This is the large wheel of the first reduction stage in a flapping drone; five are needed each year. It has 82 teeth of module 0.7, 20 degrees, and meshes with a brass pinion of 15 teeth and 5 mm face, at 34.16 mm between centres. The pinion has a profile shift of +0.3, which accounts for the 0.21 mm over the standard distance.

It is pressed on a steel part with a knurled seat, 7.08 mm in diameter and 4.5 mm long, which ends at a shoulder 13.3 mm across. It turns at about 1,350 rpm in grease and passes 0.72 N m at peak, pulsing with the wingbeat.

The motor is mounted behind the wheel. One of its screws lies 24.66 mm from the wheel's centre, and a 2 mm hexagon key must reach it with the wheel in place. Weight and noise both matter.

At peak the teeth carry 0.72 / 0.0287 = 25 N. With a 4 mm face that bends them with about 25 / (4 x 0.7 x 0.44) = 20 MPa, which acetal can bear. It is also light, and quiet against brass.

The blank is routed from sheet and the teeth are hobbed; a mould would never pay for five wheels. Six windows between 8 and 24.5 mm radius take out weight and leave spokes 4 mm wide. The rim is still 3.3 mm thick under the teeth.

The bore is 7 mm, so the knurl bites into it, and a lead-in on the shoulder side starts the press straight. Two opposite 2.4 mm holes at 24.66 mm radius let the key through to the motor screw. They sit where a spoke meets the rim, which has the most material round them.

The part in CadQuery (millimetres):

```python
"""First wheel."""

from math import acos, cos, degrees, dist, radians, sin, tan
import cadquery as cq


def polar(length, angle, start=(0, 0)):
    return (start[0] + length * cos(radians(angle)), start[1] + length * sin(radians(angle)))


LEAD_IN = 0.3
MODULE, BACKLASH = 0.7, 0.06
MOTOR_TEETH, WHEEL_TEETH, PINION_TEETH, MAIN_TEETH, MOTOR_SHIFT = 15, 82, 17, 85, 0.3
LAYSHAFT_WAY, MOTOR_WAY = 186, 218
LAYSHAFT = polar(MODULE * (PINION_TEETH + MAIN_TEETH) / 2, LAYSHAFT_WAY)
MOTOR = polar(MODULE * ((MOTOR_TEETH + WHEEL_TEETH) / 2 + MOTOR_SHIFT), MOTOR_WAY, LAYSHAFT)
MOTOR_HOLES = [polar(r, 90 * k) for k, r in enumerate((9.5, 8, 9.5, 8))]  # 2212 outrunner: M3, 19 and 16 apart
KEY_HOLE = 2.4
FACE = 4
SPOKES = 6
WHEEL_SEAT = 7


def teeth(count):
    """An involute spur gear of 20 degrees, with a tooth on its x axis."""
    pitch = MODULE * count / 2
    base, root, tip = pitch * cos(radians(20)), pitch - 1.25 * MODULE, pitch + MODULE
    middle = (root + tip) / 2

    def involute(r):
        return degrees(tan(acos(base / r)) - acos(base / r))

    def half(r):
        return 90 / count - degrees(BACKLASH / 2 / pitch) + involute(pitch) - involute(r)

    outline = cq.Workplane("XY").moveTo(*polar(root, -half(root)))
    for way in (360 * k / count for k in range(count)):
        outline = (
            outline
            .threePointArc(polar(middle, way - half(middle)), polar(tip, way - half(tip)))
            .threePointArc(polar(tip, way), polar(tip, way + half(tip)))
            .threePointArc(polar(middle, way + half(middle)), polar(root, way + half(root)))
            .threePointArc(polar(root, way + 180 / count), polar(root, way + 360 / count - half(root)))
        )
    return outline.close()


def spoke_windows(inner, outer, spoke, first):
    """The windows between the spokes of a wheel."""
    spokes = (
        cq.Workplane("XY")
        .polarArray((inner + outer) / 2, first, 360, SPOKES)
        .rect(outer - inner + 2, spoke)
        .extrude(FACE)
    )
    return (
        cq.Workplane("XY")
        .circle(outer)
        .circle(inner)
        .extrude(FACE)
        .cut(spokes)
        .edges("|Z")
        .fillet(2.5)
    )


# for the key of the motor screw behind the rim
key_way = dist(MOTOR, LAYSHAFT) - MOTOR_HOLES[0][0]

result = (
    teeth(WHEEL_TEETH)
    .extrude(FACE)
    .cut(spoke_windows(8, 24.5, 4, 0))
    .faces(">Z")
    .workplane(origin=(0, 0, 0))
    .hole(WHEEL_SEAT)
    .edges(cq.selectors.NearestToPointSelector((0, 0, 0)))
    .chamfer(LEAD_IN)
    .faces(">Z")
    .workplane(origin=(0, 0, 0))
    .pushPoints([(key_way, 0), (-key_way, 0)])
    .hole(KEY_HOLE)
)
```
